- Sloping strut in a robot's vacuum gripper. Four of them carry the corners of the panel frame from the central hub plate.
- Datum: tool axis, at the level of the frame's top.
- Head: centred at (66, 185, 376), against the level underside of the aluminium hub plate, which is 340 × 480.
- Foot: centred at (450, 700, 0), on the level top of a 40 mm square aluminium rail with 4 mm walls.
- Load: 115 kg of panel and frame at 2 g, with half of it on one strut when the panel is gripped off centre. That is 1.1 kN vertically, as pull when lifting and as thrust when the frame is pressed on a stack.
- Gripper mass comes off the payload.
- Make 2,400 a year.

Head and foot are 642 mm apart in plan and 376 in height, so the strut is 744 mm long on its axis and leans 59.7° from upright. Both seats are level. The two end cuts are therefore parallel, and one saw setting, 59.7° from square, does both.

The lean nearly doubles the load: 1.1 / cos 59.7° = 2.2 kN along the strut. I use 35 × 35 × 4 square tube in 6061-T6. Its 496 mm² see 4.4 MPa, and it would buckle only near 100 kN, so strength doesn't set the size. The 4 mm wall matches the rail's, which makes the weld at the foot easier to control. The mitred foot is 69 mm long and crosses the rail, which runs along y, at 37°. Two of its corners therefore overhang the rail by 15 mm, and only about 122 mm of its 209 mm edge can be welded. With a 2.8 mm throat that weld sees under 7 MPa, which is still low. At about 1 kg each, a thinner tube would save little.

CAD program (build123d, mm):

```python
"""Corner strut, drawn along its own axis: the origin is the middle of its foot, and z runs up to the head.

FRAME_TOP is measured from the face of the robot's tool flange, and HUB_SEAT is the hub plate's thickness under that face.
"""

import math
from collections import namedtuple
from build123d import *

FRAME_TOP = -390
TUBE_WALL = 4
STRUT = 35
HUB_SEAT = 14
INNER_RAIL_X = 450
CORNER_STRUT = ((66, 185), (INNER_RAIL_X, 700))


def up(x=0, y=0, z=0):
    return Pos(x, y, z)


Bar = namedtuple("Bar", "size length mitre", defaults=(0,))
STRUT_RISE = -HUB_SEAT - FRAME_TOP


def strut(ends):
    run = math.dist(*ends)
    return Bar(STRUT, math.hypot(run, STRUT_RISE), math.degrees(math.atan2(run, STRUT_RISE)))


CORNER_BAR = strut(CORNER_STRUT)
bar = CORNER_BAR

with BuildPart() as tube:
    with BuildSketch(Plane.XY.offset(-bar.size)):
        RectangleRounded(bar.size, bar.size, 1)
        Rectangle(bar.size - 2 * TUBE_WALL, bar.size - 2 * TUBE_WALL, mode=Mode.SUBTRACT)
    extrude(amount=bar.length + 2 * bar.size)
    for z, keep in ((0, Keep.TOP), (bar.length, Keep.BOTTOM)):
        split(bisect_by=Plane(up(z=z) * Rot(0, -bar.mitre, 0)), keep=keep)

result = tube.part
```
